- Closes the space over a cart's drive wheel, so that grit from the tyre stays out of the electrics.
- Datum: wheel axis at rest; widths are from the cart's centreline.
- Tyre: 155 across, from 223 to 267. It moves 7.6 up and down from rest.
- Outer wall: steel sheet, inner face at 283, with a wheel opening of 84 radius centred 0.5 above the axis. The arch is carried by this wall alone.
- Floor plate: top face 37.5 below the axis, with a cut-out reaching 84 ahead of and behind it.
- A motor ends at 218, above the wheel.
- Load: thrown grit and its own weight.
- 200 a year.

The tyre's rise sets the radius. Its top comes to 85.1 mm above the resting axis, and an arch of 87 mm inner radius, centred 0.5 mm above that axis, leaves 2.4 mm there. It also sits 3 mm outside the wall's opening, so its edge is hidden and there is room for a weld behind the sheet.

It is one strip of 2 mm DC01, 61.9 mm wide, laser-cut and rolled to a half circle with a straight leg at each end. The width takes it from the wall in to 221 mm, past the tyre's inner face at 223 and still 3 mm short of the motor. The legs end 0.5 mm above the floor plate, so the arch can be welded to the wall and lowered with it without landing on the plate first. The same sheet as the wall welds and coats with it.

The model, in CadQuery:

```python
"""Wheel arch. The origin is the arc's centre, 0.5 above the wheel axis, at the inner edge, 221 from the cart's centreline.
Y is up, and Z runs out to the wall. SKIRT_Z, BASE_Z and ARCH_Z are heights above the ground."""

import cadquery as cq

SEAM = 0.1  # gap at a weld
WIDTH = 570
SKIRT_Z = 30
SKIN_T = 2
ARCH_R, ARCH_Z, ARCH_Y = 84, 78, 221
WELL_R = ARCH_R + 3  # behind the skin the arch leaves room for the tyre's rise
INNER_Y = WIDTH / 2 - SKIN_T
BASE_T = 10
BASE_Z = SKIRT_Z + BASE_T

outer_r = WELL_R + SKIN_T
foot_y = -(ARCH_Z - BASE_Z - 0.5)

result = (
    cq.Workplane("XY")
    .moveTo(-outer_r, foot_y)
    .lineTo(-outer_r, 0)
    .threePointArc((0, outer_r), (outer_r, 0))
    .lineTo(outer_r, foot_y)
    .lineTo(WELL_R, foot_y)
    .lineTo(WELL_R, 0)
    .threePointArc((0, WELL_R), (-WELL_R, 0))
    .lineTo(-WELL_R, foot_y)
    .close()
    .extrude(INNER_Y - SEAM - ARCH_Y)
)
```
